- Function: hold an axial fan under a heated barrel, blowing upward.
- Datum: the tops of two parallel rails, and the middle between them. The rails' inner faces are 160 mm from the middle, their flat tops reach from 172 to 228 mm.
- Fan: 120 x 120 x 38 mm, 0.55 kg, with a 114 mm opening and four holes for M4 x 50 screws on a 105 mm square. It is put in and screwed down from above.
- Above: the heaters' clamps hang down to 167 mm over the rails. Fan and screw heads must stay below them.
- Air comes from below, and through slots in a cover beside the rails. It must reach the fan's underside freely.
- The heaters run at up to 220 °C.
- Two per machine, 240 a year.

The fan weighs only 0.55 kg, so this part is about place and air. I make it a bridge from one strip of 2 mm S235, 140 mm wide, with four parallel bends. Its feet are welded to the rails.

The top lies 122 mm above the rails. With the 38 mm fan and 4 mm screw heads that makes 164 mm, 3 mm below the heater clamps. The legs slope outward from a 160 mm wide top to the rails, which braces the bridge against swaying sideways. Both ends are open, so air flows in under the fan as well as from below.

The hole is 116 mm, slightly larger than the fan's opening, so the sheet does not stand in the air stream.

Two millimetres of sheet would give an M4 screw fewer than three threads. Four holes of 5.4 mm therefore take self-clinching nuts, and the fan is fitted from above with one tool.

With nothing under the sheet, a hand can reach the fan's blades through the 110 mm between floor and rails. Each bridge therefore gets a 120 mm wire fan guard there, held by the fan's own screws. These M4 x 50 screws stand 8 mm out of the 2 mm high clinch nuts, which is enough for the guard's 3 mm eyes and a plain M4 nut of 3.2 mm on each, with 1.8 mm to spare. The guard goes on after the fan, with a 7 mm spanner through the bridge's open ends, and must come off first when a fan is changed.

CAD program (FreeCAD, mm):

```python
"""Fan bracket. z is measured from the floor, so the rails' tops lie at z = 250; y = 0 is the middle between the rails."""

import math
import FreeCAD as App
import Part
from FreeCAD import Vector

X = Vector(1, 0, 0)
SHEET = 2


def both(half, centre=0):
    return (centre - half, centre + half)


def grid(us, vs):
    return [(u, v) for u in us for v in vs]


FRAME_Z = (110, 250)
FAN_Z = 372
FAN_SCREWS = grid(both(52.5), both(52.5))


def outline(points):
    """A face in the YZ plane through (y, z, corner radius)."""
    spots = [Vector(0, y, z) for y, z, radius in points]
    corners = []
    for k, here in enumerate(spots):
        radius = points[k][2]
        if not radius:
            corners.append((here, None, here))
            continue
        a = (spots[k - 1] - here).normalize()
        b = (spots[(k + 1) % len(spots)] - here).normalize()
        half = a.getAngle(b) / 2
        reach = radius / math.tan(half)
        crown = here + (a + b).normalize() * (radius / math.sin(half) - radius)
        corners.append((here + a * reach, crown, here + b * reach))
    edges = []
    for (start, crown, end), following in zip(corners, corners[1:] + corners[:1]):
        if crown is not None:
            edges.append(Part.Arc(start, crown, end).toShape())
        if (following[0] - end).Length > 1e-6:
            edges.append(Part.LineSegment(end, following[0]).toShape())
    return Part.Face(Part.Wire(edges))


def folded(points, t):
    """The section of a folded sheet: the points follow one face, the metal lies to their left; the inside radius is t."""
    spots = [Vector(0, y, z) for y, z in points]
    ways = [(b - a).normalize() for a, b in zip(spots, spots[1:])]
    face, back = [], []
    for k, spot in enumerate(spots):
        come, go = ways[max(k - 1, 0)], ways[min(k, len(ways) - 1)]
        shifted = spot + X.cross(come + go) * (t / (1 + come.dot(go)))
        if k in (0, len(ways)):
            radii = (0, 0)
        elif come.cross(go).x > 0:
            radii = (2 * t, t)
        else:
            radii = (t, 2 * t)
        face.append((spot.y, spot.z, radii[0]))
        back.append((shifted.y, shifted.z, radii[1]))
    return outline(face + back[::-1])


def drill(shape, d, span, spots=((0, 0),)):
    return shape.cut([Part.makeCylinder(d / 2, span[1] - span[0], Vector(x, y, span[0])) for x, y in spots])


CLINCH_HOLE = {4: 5.4, 5: 6.4, 6: 8.75}

foot = FRAME_Z[1]
width = both(70)
section = folded([(-205, foot), (-168, foot), (-80, FAN_Z - SHEET), (80, FAN_Z - SHEET), (168, foot), (205, foot)], SHEET)
part = section.translated(X * width[0]).extrude(X * (width[1] - width[0]))
part = drill(part, 116, (FAN_Z - 5, FAN_Z))
part = drill(part, CLINCH_HOLE[4], (FAN_Z - 5, FAN_Z), FAN_SCREWS)  # the fan's screws also hold its wire guard, under the sheet

result = part
Part.show(result)
```
